The left upright of a sweeping robot's frame ties two decks together and carries a driven wheel. Positions are x along the robot and z above the floor, in mm. The inner face is 193 from the centre line.

- Wheel axle at (−150, 100): pilot 20, four M5 on a 42 circle; 1,000 N, 45 outside the wall.
- Gearmotor inside, nominally at (−91, 263): pilot 36, four M5 on 52; moves 3 along the line from the axle to tension a belt.
- Roller pivot, M6, at (140, 110).
- Lower deck, 3 thick, top at z 215, with 24 wide tabs at x −222, −20 and 230.
- Upper deck, underside at z 405, lifted with up to 260 N near x −162 and 128; its M5 screws sit about 170 from the centre line.
- A removable 3 mm plate, z 212 to 215, slides in from x −296 and stops at −256.
- Brush bracket: M5 at (190, 148) and (268, 144).
- M4 threads: side panel's stays at (−156, 326), (−156, 240), (185, 326) and (185, 240); arch cover's stays at (−39, 114) and (129, 85); wheel guard at (−57, 166) and (−57, 194).
- M4 clearance holes: electronics shelf at (−111, 319) and (−55, 319); connector sockets at (−236, 226), (−236, 258), (−188, 142) and (−188, 158).
- Rear shell: its inner face leans from x 350 at z 73 to x 343 at z 237. Two cross members just inside it are welded to the wall.
- The right wall has the same outline and openings, mirrored. There a roller's shaft at (12, 75) and its motor's shaft at (108, 160) pass through, and both swing about the roller pivot.
- Dry, dusty; 50 a year.

Nearly everything here is a hole at a given place in one plane, so the wall is a laser-cut sheet of S235, bent once, welded to the lower deck and powder coated. At 5 mm thick it takes M5 threads directly, six turns deep, and the axle and bracket need no nuts.

The upper deck rests on two posts, each 40 mm wide, whose tops turn inward as 48 mm flanges. A pull of 260 N at about 25 mm from the wall bends a flange with 39 MPa.

The motor's pilot hole and screw holes are slots along the belt's line, with 3 mm of travel. The slots for the deck's tabs are 5 mm high for a 3 mm tab: the tab lies on the lower edge and weld fills the rest. The removable plate gets an open slot 3.5 mm high with a flared mouth, and the slot's end is its stop. A window of 206 × 86 mm takes out 0.7 kg.

The model, in CadQuery:

```python
"""Left wall."""

import math
import cadquery as cq

WALL = 3
HALF_L = 355
HALF_W = 295
SKIRT_Z = 28
LEAN = 2.5
EDGE_Z = 86
THICK = 5
STEEL = 3
WALL_Y, DECK_Z, TOP_Z = 193, 215, 410  # inside of the side walls, tops of the two decks
WALL_OUT, DECK_UNDER, TOP_UNDER = WALL_Y + THICK, DECK_Z - STEEL, TOP_Z - THICK
DECK_TABS = (-222, -20, 230)
TAB_W = 24
WALL_NOSE = -296
NOSE_STOP = -256
NOSE_PLAY = 0.5
POSTS_X, POST_FLANGE = [(-182, -142), (108, 148)], 48
TOP_HOLES = [(-170, 160), (-170, 176), (118, 170), (138, 170)]
PANEL_STAYS = [(-156, 326), (-156, 240), (185, 326), (185, 240)]
COVER_STAYS = [(-39, 114), (129, 85)]
WHEEL_GUARD_HOLES = [(-57, 166), (-57, 194)]
REAR_PLATE_Z = 222
REAR_PLATE_H = 30
BUMPER_H = 30
AXLE_X = -150
WHEEL_D = 200
AXLE_Z = WHEEL_D / 2
AXLE_PCD = 42
AXLE_PILOT = 20
DRIVE_BELT, DRIVE_SLOPE = (5, 24, 50, 535, 15), 70  # HTD pitch, teeth of both pulleys, length, width
DRIVE_PCD = 52
DRIVE_PILOT = 36
TENSION = 1.5
ROLLER_X = 12
ROLLER_D = 150
ROLLER_AT = (ROLLER_X, ROLLER_D / 2)
PIVOT_AT = (140, 110)
ROLLER_BELT = (3, 18, 72, 396, 9)
ROLLER_SLOPE = 41.5
BRUSH_X = 236
BRUSH_TILT = 3
BRUSH_BOLTS = [(182, 145), (260, 145)]
SHELF_X = -83
SHELF_Z = 336
SHELF_FLANGE = 26
NOSE_JACK, NOSE_JACK_SIZE, HOPPER_JACK, HOPPER_JACK_SIZE = (-250, 242), (28, 15, 46), (-200, 150), (24, 22, 30)  # blind-mate connectors: mating face in the side view, sizes
CLEAR = {3: 3.4, 4: 4.5, 5: 5.5, 6: 6.6, 8: 9}  # ISO 273 medium


def sin(a):
    return math.sin(math.radians(a))


def cos(a):
    return math.cos(math.radians(a))


def tan(a):
    return math.tan(math.radians(a))


def left(y):
    """The upright plane y to the left of the middle, facing out; its coordinates are x and z."""
    return cq.Workplane("XZ", origin=(0, -y, 0))


def ring(pcd, count, centre=(0, 0), start=45):
    return [(centre[0] + pcd / 2 * cos(start + k * 360 / count), centre[1] + pcd / 2 * sin(start + k * 360 / count)) for k in range(count)]


def leaning(x, z):
    """The point at height z on an end face that stands at x on the skirt line."""
    return x - math.copysign(tan(LEAN), x) * (z - SKIRT_Z), z


def belt_centres(pitch, small, large, length, width):
    free = length - (small + large) * pitch / 2
    return (free + math.sqrt(free**2 - 8 * ((large - small) * pitch / math.pi / 2) ** 2)) / 4


def toward(start, distance, angle):
    return start[0] + distance * cos(angle), start[1] + distance * sin(angle)


def tilted(x, z):
    """The point (x, z) of a brush unit, turned with the unit on its wall."""
    dx = x - BRUSH_X
    return BRUSH_X + dx * cos(BRUSH_TILT) + z * sin(BRUSH_TILT), z * cos(BRUSH_TILT) - dx * sin(BRUSH_TILT)


AXLE_SCREWS = ring(AXLE_PCD, 4, (AXLE_X, AXLE_Z))
DRIVE_AT = toward((AXLE_X, AXLE_Z), belt_centres(*DRIVE_BELT), DRIVE_SLOPE)
DRIVE_HOLES = ring(DRIVE_PCD, 4, DRIVE_AT, DRIVE_SLOPE + 45)
ROLLER_MOTOR_AT = toward(ROLLER_AT, belt_centres(*ROLLER_BELT), ROLLER_SLOPE)
BRUSH_BOLT_AT = [tilted(*p) for p in BRUSH_BOLTS]
SOCKET_SCREWS = [(x + size[0] / 2, z + side * (size[2] / 2 - 7)) for (x, z), size in ((NOSE_JACK, NOSE_JACK_SIZE), (HOPPER_JACK, HOPPER_JACK_SIZE)) for side in (-1, 1)]
SHELF_SCREWS = [(SHELF_X + x, SHELF_Z - SHELF_FLANGE + 9) for x in (-28, 28)]


def outline(corners):
    """A closed outline through corners (u, v, fillet)."""
    points = [(u, v) for u, v, _ in corners]
    sketch = cq.Sketch().polygon([*points, points[0]])
    for u, v, radius in corners:
        if radius:
            sketch = sketch.reset().vertices(cq.selectors.NearestToPointSelector((u, v, 0))).fillet(radius)
    return sketch.reset()


def window(x, z, width, height, radius):
    """A rectangle with round corners, centred on (x, z)."""
    return cq.Sketch().push([(x, z)]).rect(width, height).reset().vertices().fillet(radius).reset()


def inside_tail(z, gap=0):
    """The point at height z on the back of the rear shell, or so far inside it."""
    return leaning(HALF_L, z)[0] - WALL - gap, z


def side_wall():
    (front0, front1), (rear0, rear1) = POSTS_X
    bumper, bracket, slot = EDGE_Z - BUMPER_H / 2 + 2, REAR_PLATE_Z + REAR_PLATE_H / 2, DECK_Z + NOSE_PLAY
    edge = [(-204, 60, 14), (ROLLER_X - 16, 60, 4), (ROLLER_X - 16, 120, 13), (ROLLER_X + 12, 120, 13), (ROLLER_X + 20, 60, 4), (156, 60, 10), (168, 128, 10), (290, 128, 16),
            (320, bumper, 6), (*inside_tail(bumper, 0.6), 2), (*inside_tail(bracket, 0.6), 2), (200, 256, 20), (200, 342, 10), (rear1, 366, 10), (rear1, TOP_Z, 0), (rear0, TOP_Z, 0),
            (rear0, 342, 16), (front1, 342, 16), (front1, TOP_Z, 0), (front0, TOP_Z, 0), (front0, 274, 20), (NOSE_STOP, 268, 10), (WALL_NOSE, 234, 6),
            (WALL_NOSE, slot + 4, 1), (WALL_NOSE + 8, slot, 0), (NOSE_STOP, slot, 0), (NOSE_STOP, DECK_UNDER, 0), (WALL_NOSE + 8, DECK_UNDER, 0), (WALL_NOSE, DECK_UNDER - 4, 1),
            (WALL_NOSE, 196, 6), (-204, 178, 16)]
    # section of the sheet, bent with an inside radius of its thickness
    section = [(-WALL_OUT + POST_FLANGE, TOP_UNDER, 0), (-WALL_OUT, TOP_UNDER, 2 * THICK), (-WALL_OUT, 50, 0),
               (-WALL_Y, 50, 0), (-WALL_Y, TOP_UNDER - THICK, THICK), (-WALL_OUT + POST_FLANGE, TOP_UNDER - THICK, 0)]
    return (
        cq.Workplane("YZ", origin=(-HALF_L, 0, 0))
        .placeSketch(outline(section))
        .extrude(2 * HALF_L)
        .intersect(left(0).placeSketch(outline(edge)).extrude(HALF_W))
        .copyWorkplane(left(WALL_OUT))
        .placeSketch(window(62, 279, 206, 86, 18), window(247, 182, 150, 34, 14))
        .cutBlind(-THICK)
        .pushPoints([ROLLER_MOTOR_AT])
        .circle(31)
        .cutBlind(-THICK)
        # the deck's tab lies on the lower edge, and the weld fills the rest
        .pushPoints([(x, DECK_UNDER + THICK / 2) for x in DECK_TABS])
        .rect(TAB_W + 0.5, THICK)
        .cutBlind(-THICK)
        .pushPoints([DRIVE_AT])
        .slot2D(2 * TENSION + DRIVE_PILOT + 0.4, DRIVE_PILOT + 0.4, DRIVE_SLOPE)
        .cutBlind(-THICK)
        .pushPoints(DRIVE_HOLES)
        .slot2D(2 * TENSION + CLEAR[5], CLEAR[5], DRIVE_SLOPE)
        .cutBlind(-THICK)
        .pushPoints([(AXLE_X, AXLE_Z)])
        .hole(AXLE_PILOT + 0.3, THICK)
        .pushPoints(AXLE_SCREWS + BRUSH_BOLT_AT)
        .hole(5, THICK)
        .pushPoints(PANEL_STAYS + COVER_STAYS + WHEEL_GUARD_HOLES)
        .hole(4, THICK)
        .pushPoints(SHELF_SCREWS)
        .hole(CLEAR[4], THICK)
        .pushPoints([PIVOT_AT])
        .hole(CLEAR[6], THICK)
        .copyWorkplane(cq.Workplane("XY", origin=(0, 0, TOP_Z)))
        .pushPoints([(x, -y) for x, y in TOP_HOLES])
        .hole(5, 12)
    )


result = side_wall().copyWorkplane(left(WALL_OUT)).pushPoints(SOCKET_SCREWS).hole(CLEAR[4], THICK)
```
